- A carrying handle for a cleaning robot that two people lift, one on each side.
- It stands in two round feet on the robot's deck, 96 mm apart. Each foot is a cup of 10.2 mm bore, 3 mm deep, with its floor 2 mm above the deck.
- An M5 screw comes up through the centre of each foot and reaches 7 mm above the cup's floor.
- A lid runs alongside. Its edge is 13 mm from the handle's centre line and its top is 22 mm above the deck. Gloved fingers must pass between lid and grip.
- A water pipe swings over the deck at 130 mm.
- Load: 250 N straight up.
- Outdoors, in rain, spray and sun, with rough handling.
- 600 a year.

The feet take a 10 mm bar, so the question is whether that is strong enough. With 250 N at the middle of a 96 mm span, and no help from the legs, the moment is 6 N m. On a 10 mm round that gives 61 MPa, well below the yield of 304 stainless.

The handle is one bar bent twice, with no weld to crack or rust. Its centre line stands 46 mm above the cup floors, which leaves 43 mm between deck and grip and about 24 mm from the grip to the lid's corner. The bends have a 15 mm radius, so each leg keeps 31 mm of straight bar. That is room for a blind M5 thread 10 mm deep, drilled a little deeper for the tap. The screws pull the ends down into the cups, and nothing shows from above. Polishing finishes the surface that the hand meets.

The model, in CadQuery:

```python
"""Handle. z = 0 is the floor of the feet's cups, 2 mm above the deck."""

import cadquery as cq

PITCH = {3: 0.5, 4: 0.7, 5: 0.8, 6: 1}  # metric coarse threads
HANDLE_SPAN = 96
HANDLE_D = 10
HANDLE_H = 48
HANDLE_R = 15
FOOT_FLOOR = 2


def blind_depth(d, depth):
    """How deep the tap drill goes under a metric thread."""
    return depth + 3 * PITCH[d]


def tapped(d, depth):
    """A blind metric thread from z = 0 up, with the drill's point."""
    drill, end = d - PITCH[d], blind_depth(d, depth)
    return (
        cq.Workplane("XZ")
        .polyline([
            (0, 0),
            (d / 2, 0),
            (d / 2, depth),
            (drill / 2, depth),
            (drill / 2, end),
            (0, end + 0.3 * drill),
        ])
        .close()
        .revolve(360, (0, 0, 0), (0, 1, 0))
    )


x, top = HANDLE_SPAN / 2, HANDLE_H - FOOT_FLOOR
path = (
    cq.Workplane("XZ")
    .moveTo(-x, 0)
    .lineTo(-x, top - HANDLE_R)
    .tangentArcPoint((-x + HANDLE_R, top), relative=False)
    .lineTo(x - HANDLE_R, top)
    .tangentArcPoint((x, top - HANDLE_R), relative=False)
    .lineTo(x, 0)
)
handle = cq.Workplane("XY").moveTo(-x, 0).circle(HANDLE_D / 2).sweep(path)

hole = tapped(5, HANDLE_D)
handle = handle.cut(hole.translate((x, 0, 0))).cut(hole.translate((-x, 0, 0)))

result = handle
```
